- Sets the height of a ball bearing above a gear on a vertical hollow shaft.
- Datum: the gear's upper face.
- Shaft: 100 mm across. Gear, shaft, spacer and inner ring turn together at up to 530 rpm.
- Eight M8 cap screws hold the gear, on a 117 mm circle. Their heads are 13 mm across and 8 mm high.
- Bearing: 61820, 100 × 125 × 13 mm. Its underside belongs 15 mm above the datum. The inner ring is at least 109 mm across, and nothing may touch the seal or outer ring.
- Load: the bearing's weight and small axial pushes; it only steadies the shaft.
- Runs in grease.
- 100 needed per year.

A plain sleeve has to choose here. Thin enough to pass the screw heads, it gives the bearing a narrow seat; wide enough for a good seat, it hits the heads. So this one is stepped.

The heads come inward to 104 mm across. The neck is 103 mm, which clears them by 0.5 mm a side, and it runs up to 9.5 mm, 1.5 mm above their tops. There it widens to 107 mm, which supports the inner ring over about 2.2 mm, between the ring's own 1 mm corner and the spacer's 0.3 mm chamfer, and stays inside its 109 mm edge.

The bore is 100.25 mm, so it drops over the shaft by hand; the bearing, not the spacer, does the centring. That leaves a neck wall of 1.4 mm, enough for so light an axial load. It is turned from C45 tube, with its two end faces 15 mm apart.

CAD program (build123d, mm):

```python
"""Centre spacer. z points up, and the gear's upper face, the brief's datum, lies at z = 476.5."""

from build123d import *

EDGE = 0.5
WIDE_SLIP = 0.25
B6820 = (100, 125, 13)
CENTRE_GEAR_Z = 452
CENTRE_GEAR_WIDTH = 24.5
GEAR_ROOM_TOP = 492
CENTRE_BEARING_Z = GEAR_ROOM_TOP - 0.5  # the bearing's underside, on top of this spacer; 0.5 is left between its outer ring and the housing's shoulder above
SPACER_NECK, SPACER_HEAD, SPACER_STEP = 103, 107, 486  # the neck passes the heads of the gear's screws
SIDE = Plane.XZ.location


def cornered(points, radius=0):
    """A polygon through points (x, y) or (x, y, corner radius); a negative radius is a chamfer."""
    turning = sum(a[0] * b[1] - a[1] * b[0] for a, b in zip(points, points[1:] + points[:1]))
    with BuildSketch() as outline:
        Polygon(*[p[:2] for p in points[::1 if turning > 0 else -1]], align=None)
        for x, y, *own in points:
            if r := own[0] if own else radius:
                (fillet if r > 0 else chamfer)(outline.vertices().sort_by_distance((x, y, 0))[0], abs(r))
    return outline.sketch


def turned(profile):
    """A body of revolution about z from points (radius, z) or (radius, z, corner radius)."""
    with BuildPart() as body:
        revolve(cornered(profile).moved(SIDE), Axis.Z)
    return body.part


def stepped(outside, inside=(), edge=EDGE):
    """A turned body from steps (diameter, from z, to z), outside and inside, with its outer corners chamfered."""
    inside = inside or [(0, outside[0][1], outside[-1][2])]
    points = [(d / 2, z) for d, *ends in outside for z in ends] + [(d / 2, z) for d, *ends in inside[::-1] for z in ends[::-1]]
    profile = []
    for before, here, after in zip(points[-1:] + points, points, points[1:] + points[:1]):
        a, b = Vector(before) - Vector(here), Vector(after) - Vector(here)
        if here[0] and b.cross(a).Z > 0:
            size = min(edge, a.length / 3, b.length / 3)
            profile += [tuple(Vector(here) + way.normalized() * size)[:2] for way in (a, b)]
        else:
            profile.append(here)
    return turned(profile)


foot = CENTRE_GEAR_Z + CENTRE_GEAR_WIDTH
with BuildPart() as spacer:
    add(stepped([(SPACER_NECK, foot, SPACER_STEP), (SPACER_HEAD, SPACER_STEP, CENTRE_BEARING_Z)], [(B6820[0] + WIDE_SLIP, foot, CENTRE_BEARING_Z)], 0.3))

result = spacer.part
```
